This is the last gear in a robot vacuum cleaner's wheel drive. It sits on the end of the wheel's steel axle and has to turn it at 80 rpm, with up to 0.4 Nm when the wheel stalls.

Heights count from the gear case's outer face. The axle's knurled head is 6 mm across and reaches from 9.2 to 13.4 mm. The driving pinion is acetal, with 12 teeth of module 0.8 and a profile shift of +0.3; its teeth stand from 8.9 to 14.6 mm, its axis is 20.8 mm away, and it turns at 267 rpm. A bush ends at 9.0 mm, the lid begins at 15.2 mm, and the case leaves a radius of 17.4 mm round the axle. From a radius of 16.1 mm outward, a lip on the lid reaches down to 14.7 mm, over the tips of the teeth. The case is greased and closed. Yearly need: 60,000.

From 267 to 80 rpm is 3.33:1, so a 12-tooth pinion needs 40 teeth. A shift of −0.3 balances the pinion's and keeps the 20.8 mm between the axes.

I mould it in PA6, which wears well against an acetal pinion. The gear is 4.9 mm wide. At stall the tooth force is 400 / 16 = 25 N; with a form factor of 0.35 the root sees 25 / (4.9 x 0.8 x 0.35) = 18 MPa.

Recesses 1.4 mm deep in both faces leave a 2.1 mm web and a 2 mm rim under the teeth. Such even walls shrink evenly and keep the gear round. The 11 mm hub has a 5.92 mm bore with a lead-in, so the knurl bites. A shoulder 1 mm thick, with a 4 mm hole, stops the axle's head at 13.4 mm.

CAD program (build123d, mm):

```python
"""Wheel gear."""

import math
from functools import cache
from build123d import *

DRAFT = 1
BLEND = 2
COARSE_M = 0.8
SHIFT = 0.3
BACKLASH = 0.08
FINAL = 40
FINAL_Z = (9.5, 14.4)
LEAD_IN = 0.4
AXLE_HEAD = 6
AXLE_Z = (-17, -8.3, 9.2, 13.4)


def sin(a):
    return math.sin(math.radians(a))


def cos(a):
    return math.cos(math.radians(a))


def step(point, length, angle):
    return point[0] + length * cos(angle), point[1] + length * sin(angle)


def disc(d, *spots):
    with BuildSketch() as sketch:
        with Locations(*(spots or [(0, 0)])):
            Circle(d / 2)
    return sketch.sketch


def poly(*points, r=0, only=None):
    """An outline; r rounds its corners, or `only` these."""
    area = sum(a[0] * b[1] - a[1] * b[0] for a, b in zip(points, points[1:] + points[:1]))
    with BuildSketch() as sketch:
        Polygon(*(points if area > 0 else points[::-1]), align=None)
        if r:
            fillet([v for v in sketch.vertices() if not only or any(math.dist((v.X, v.Y), p) < 0.01 for p in only)], r)
    return sketch.sketch


def prism(sketch, z0, z1, taper=DRAFT, on=Plane.XY):
    """The sketch lies at z0 and narrows toward z1 by the taper."""
    solids = []
    for face in [f for s in (sketch if isinstance(sketch, list) else [sketch]) for f in s.faces()]:
        solid = Solid.extrude(Pos(0, 0, z0) * face, (0, 0, z1 - z0))
        if taper:
            sides = [f for f in solid.faces() if abs(f.normal_at().Z) < 0.5]
            solid = solid.draft(sides, Plane((0, 0, z0), z_dir=(0, 0, z1 - z0)), taper)
        solids.append(on.location * solid)
    return solids


def pad(sketch, z0, z1, taper=DRAFT, on=Plane.XY):
    add(prism(sketch, z0, z1, taper, on))


def pocket(sketch, z0, z1, taper=DRAFT, on=Plane.XY):
    add(prism(sketch, z0, z1, taper, on), mode=Mode.SUBTRACT)


def spun(*profile, at=(0, 0), blends=(), r=BLEND):
    """A profile of (radius, z) turned about an upright axis; the seam lies toward +Y. blends: the corners that are rounded."""
    return Pos(*at) * Solid.revolve((Plane.YZ * poly(*profile, r=r if blends else 0, only=blends)).face(), 360, Axis.Z)


def filled(profile, at=(0, 0), blends=(), r=BLEND):
    return spun((0, profile[0][1]), *profile, (0, profile[-1][1]), at=at, blends=blends, r=r)


def countersunk(d, mouth, end, at=(0, 0), lead=LEAD_IN):
    """A straight bore with a lead-in."""
    return filled([(d / 2 + lead, mouth), (d / 2, mouth + math.copysign(lead, end - mouth)), (d / 2, end)], at)


def teeth(module, count, shift, first):
    """Involute spur teeth of 20 degrees; one stands at the angle `first`."""
    involute = lambda a: math.tan(a) - a
    pitch, press = module * count / 2, math.radians(20)
    base, tip, root = pitch * math.cos(press), pitch + module * (1 + shift), pitch - module * (1.25 - shift)
    half = lambda r: math.degrees((math.pi / 2 + 2 * shift * math.tan(press) - BACKLASH) / count + involute(press) - involute(math.acos(min(base / r, 1))))
    flank, edges = [max(base, root), (max(base, root) + tip) / 2, tip], []
    for k in range(count):
        at = lambda r, side, k=k: step((0, 0), r, first + 360 * k / count + side * half(r))
        edges += [Edge.make_three_point_arc(*(at(r, side) for r in flank)) for side in (-1, 1)]
        edges += [Edge.make_line(at(tip, -1), at(tip, 1)), Edge.make_line(at(root, 1), at(root, -1, k + 1))]
        edges += [Edge.make_line(at(root, side), at(base, side)) for side in (-1, 1) if base > root]
    face = Face(Wire.combine(edges)[0])
    return face if face.normal_at().Z > 0 else -face


def wheel_teeth(module, count):
    return teeth(module, count, -SHIFT, 180 / count)


def webbed(outline, rim, hub):
    """A coarse gear, cored from both faces."""
    low, top = FINAL_Z
    pad(outline, low, top, 0)
    pocket(disc(rim) - disc(hub), low, low + 1.4)
    pocket(disc(rim) - disc(hub), top, top - 1.4)


@cache
def make_wheel_gear():
    with BuildPart() as gear:
        webbed(wheel_teeth(COARSE_M, FINAL), 25.5, 11)
        add(countersunk(AXLE_HEAD - 0.08, FINAL_Z[0], AXLE_Z[3]), mode=Mode.SUBTRACT)
        pocket(disc(AXLE_HEAD - 2), *FINAL_Z, 0)  # the axle's head stops on the shoulder that is left
    return gear.part


result = make_wheel_gear()
```
